- Base of a small upright frame that stands on a machine's cabinet and steadies two rods.
- Datum: the middle of the frame. Two posts, 25 mm square mild steel tube, stand on the part at 125 mm to the front and back.
- Below is a flat steel tube with M8 bolt holes at 89 mm to the front and back.
- A cover sheet lies 16.5 mm to the left, the cabinet's edge 17.5 mm to the right.
- Worst load: someone hauls on a lever and pushes the frame toward front or back with 290 N, 425 mm above the cabinet.
- Bolts are tightened from above, between the posts.
- Dry workshop.
- 12 a year.

290 N at 425 mm tips the frame with 123 N m. Over the 250 mm between the posts, that lifts one of them with 493 N. Its bolt lies 36 mm further in, so the plate bends most at the bolt's hole: 493 x 36 / 132 = 134 MPa with 6 mm of thickness. A 3 mm plate would see four times as much, and mild steel would give way.

The plate is 281 x 31 mm. That leaves 3 mm around the posts for their welds, and stays 1 mm clear of the cover sheet and 2 mm inside the cabinet's edge. The two bolt holes are 9 mm.

Mild steel suits the welded posts. Outline, 3 mm corner radii and holes are all cut by laser in one go, and nothing needs machining.

CAD program (FreeCAD, mm):

```python
"""End foot."""

import FreeCAD as App
import Part
from FreeCAD import Vector

END_BOLT_Y = 89
ROD_Y = 125
SLIM = 25
END_FOOT_T = 6
CLEAR = {3: 3.4, 4: 4.5, 5: 5.5, 6: 6.6, 8: 9, 10: 11, 12: 13.5, 16: 16.5}
UP = Vector(0, 0, 1)
SIDES = (-1, 1)


def holes(shape, points, way, d, depth):
    return shape.cut([Part.makeCylinder(d / 2, depth, p, way) for p in points])


def through(shape, points, d):
    """Holes through a plate that lies on z = 0."""
    return holes(shape, [Vector(*p, -1) for p in points], UP, d, 80)


x = SLIM / 2 + 3
y = ROD_Y + SLIM / 2 + 3
foot = Part.makeBox(2 * x, 2 * y, END_FOOT_T, Vector(-x, -y, 0))
upright = [e for e in foot.Edges if e.BoundBox.ZLength > END_FOOT_T / 2]
foot = foot.makeFillet(3, upright)
foot = through(foot, [(0, s * END_BOLT_Y) for s in SIDES], CLEAR[8])

result = foot
Part.show(result)
```
